A sealed oil tank has a bolted lid. This part forms the lid's seat along each short end of the tank.

Datum: the tank wall's inner face, midway between the two long seat bars.

- Tank wall: 3 mm steel, from 0 to 3 mm outward; its top edge carries the part.
- Two long seat bars, 10 mm thick, cross the ends of this one, with 522 mm between them. The tops must be flush.
- Rubber gasket: 24 mm wide, from 0 to 24 mm.
- Four M10 studs stand on the part 30 mm out, at ±58.2 and ±174.6 mm. Gasket squeeze and 21 kPa in the tank pull each with about 5 kN.
- A 6 mm wide steel strip, from 37 to 43 mm, limits the gasket's squeeze.
- Hot oil inside, weather outside.
- 600 a year.

Across the seat there must be room for 24 mm of gasket, the stud and the squeeze strip, which ends at 43 mm. A 45 mm bar holds them with 2 mm left at the outer edge. The inner edge is flush with the tank's inner face, so the bar covers the wall's top and can be welded to it.

Thickness follows the long bars: 10 mm. To see whether that is enough, I let a stud pull with nothing to balance it. 5,000 N on a lever of 28.5 mm from the wall's middle bends a strip one stud pitch wide, 116 mm. That gives 142,500 / (116.4 × 10² / 6) = 73 MPa, well inside S235.

The piece is sawn to 522 mm and has no holes. The studs are welded onto its top, so neither drilling nor tapping is needed. It is S235 like the tank, for plain welding and one coat of paint over all.

The part in OpenSCAD (millimetres):

```openscad
// Short rim bar. The origin is the middle of its underside, which lies on the
// wall's top edge, 22.5 mm outward from the tank wall's inner face; x runs across the seat.

$fn = 96;

TANK_D = 570;
TANK_T = 3;
RIM_W = 45;
RIM_T = 10;
RIM_D = TANK_D - TANK_T + RIM_W;

// A flat piece on z = 0.
module plate(length, width, t) {
    translate([-length / 2, -width / 2, 0])
        cube([length, width, t]);
}

module short_rim_bar() {
    plate(RIM_W, RIM_D - 2 * RIM_W, RIM_T);
}

short_rim_bar();
```
